The battery of a robotic mower sits in a bay that opens through the underside of the chassis. A screwed cover closes it, and this part seals the joint.

- Bay opening: 62 x 92 mm with 3 mm corners, in a flat moulded face.
- The cover stops 2.1 mm from that face, on four bosses 7.6 mm across. They stand 43 mm to each side of the bay's centre, and 38 mm before and behind it.
- A rim on the cover, 61.4 x 91.4 mm outside, enters the bay.
- The cover itself measures 100 x 114 mm, and is moulded in glass-filled polypropylene.
- It faces splashes from below, wet clippings and summer heat; the mower is rated IP44.
- The cover comes off a few times in the mower's life, and the seal should stay with it and work again.
- Yearly need: 10,000.

Two moulded faces are never quite flat, and four plastic bosses can't press a hard gasket tight. A soft closed-cell foam follows both faces and soaks up no water. It is a flat ring, so a steel-rule die cuts it from sheet, with almost no tooling cost.

The sheet is 3 mm thick. The cover's bosses stop it at 2.1 mm, a squeeze of 30%, however hard the screws are driven.

The hole is 61.5 x 91.5 mm, just over the cover's rim. The rim holds the ring in place while the cover is offered up from below. But it doesn't grip the ring: the hole is 0.1 mm larger, and foam that has been pressed for a season can cling to the chassis and stay there when the cover comes off. So the sheet has a self-adhesive back, and the ring is stuck to the cover, where the rim centres it. The adhesive is an acrylic one made for polypropylene, because common ones peel off that plastic. The cover is wiped with alcohol first, and the ring pressed down all round.

Outside it measures 77 x 108 mm, which gives a sealing band about 8 mm wide. Sideways it could hardly be wider: its edge is 38.5 mm from the centre, and the screw bosses begin at 39.2 mm. So it needs no holes for screws, and no screw leaks through it.

CAD program (CadQuery, mm):

```python
"""Hatch gasket."""

import cadquery as cq

BAY = (62, 92)
GASKET_T = 3


def oblong(w, l, radius):
    """A flat outline with rounded corners."""
    return cq.Sketch().rect(w, l).vertices().fillet(radius)


# self-adhesive at z = 0, where it sticks to the cover
gasket = cq.Workplane("XY").placeSketch(oblong(BAY[0] + 15, BAY[1] + 16, 7)).extrude(GASKET_T)
opening = cq.Workplane("XY").placeSketch(oblong(BAY[0] - 0.5, BAY[1] - 0.5, 3)).extrude(GASKET_T)

result = gasket.cut(opening)
```
